The tyre gives a floor robot's drive wheel its grip on smooth floors, rugs and the edges of 10 mm door sills, wet or dusty. It sits on an ABS rim 56 mm in diameter and 16 mm wide, which has a rib 2 mm wide and 1 mm high round its middle, and the rolling diameter must be 64 mm. Each wheel carries up to 9.6 N and is driven with up to 0.2 N m, either way; the yearly need is 200,000.

Grip and a lasting hold on the rim are the two tasks. A thermoplastic elastomer moulded straight over the ABS rim does both in one shot, with no stretching-on and no glue. The rim's rib is enclosed by the rubber and stops the tyre from walking sideways. The torque pulls with only 0.2 N m / 28 mm = 7 N round the whole bond.

The tread has two rows of 30 notches, 2.6 mm wide and 1.4 mm deep, that can catch a sill's edge. The rows are staggered by half a pitch, so one row bites where the other has a gap, and the wheel runs more evenly. A plain band 1 mm wide separates them.

Each notch runs out to its own side of the tyre. The mould therefore parts at the middle, and each half forms one row without slides. Under the notches 2.6 mm of rubber remains, and about 1.7 mm where they reach over the rib. The crown falls 0.1 mm toward each shoulder.

The part in CadQuery (millimetres):

```python
"""Tyre."""

import cadquery as cq

DRAFT = 0.6
WHEEL_D = 64
WHEEL_W = 16
TRACK = 230
RIM_R = 28
TREADS = 30
CASE_Y = 83
WHEEL_MID = TRACK / 2 - CASE_Y

z0, z1, r = WHEEL_MID - WHEEL_W / 2, WHEEL_MID + WHEEL_W / 2, WHEEL_D / 2

tyre = (
    cq.Workplane("XZ")
    .polyline([
        (RIM_R - 0.1, z0),
        (r - 1, z0),
        (r - 0.1, z0 + 1),
        (r, WHEEL_MID),
        (r - 0.1, z1 - 1),
        (r - 1, z1),
        (RIM_R - 0.1, z1),
        (RIM_R, WHEEL_MID + 1),
        (RIM_R + 1, WHEEL_MID + 1),
        (RIM_R + 1, WHEEL_MID - 1),
        (RIM_R, WHEEL_MID - 1),
    ])
    .close()
    .revolve(360, (0, 0, 0), (0, 1, 0))
)

# Tread grooves: one row from each side, the second turned by half a step
lower = (
    cq.Workplane("XY", origin=(0, 0, z0))
    .polarArray(r - 0.2, 0, 360, TREADS)
    .rect(2.4, 2.6)
    .extrude(WHEEL_MID - 0.5 - z0, taper=DRAFT)
)
upper = lower.mirror("XY", (0, 0, WHEEL_MID)).rotate((0, 0, 0), (0, 0, 1), 180 / TREADS)

result = tyre.cut(lower).cut(upper)
```
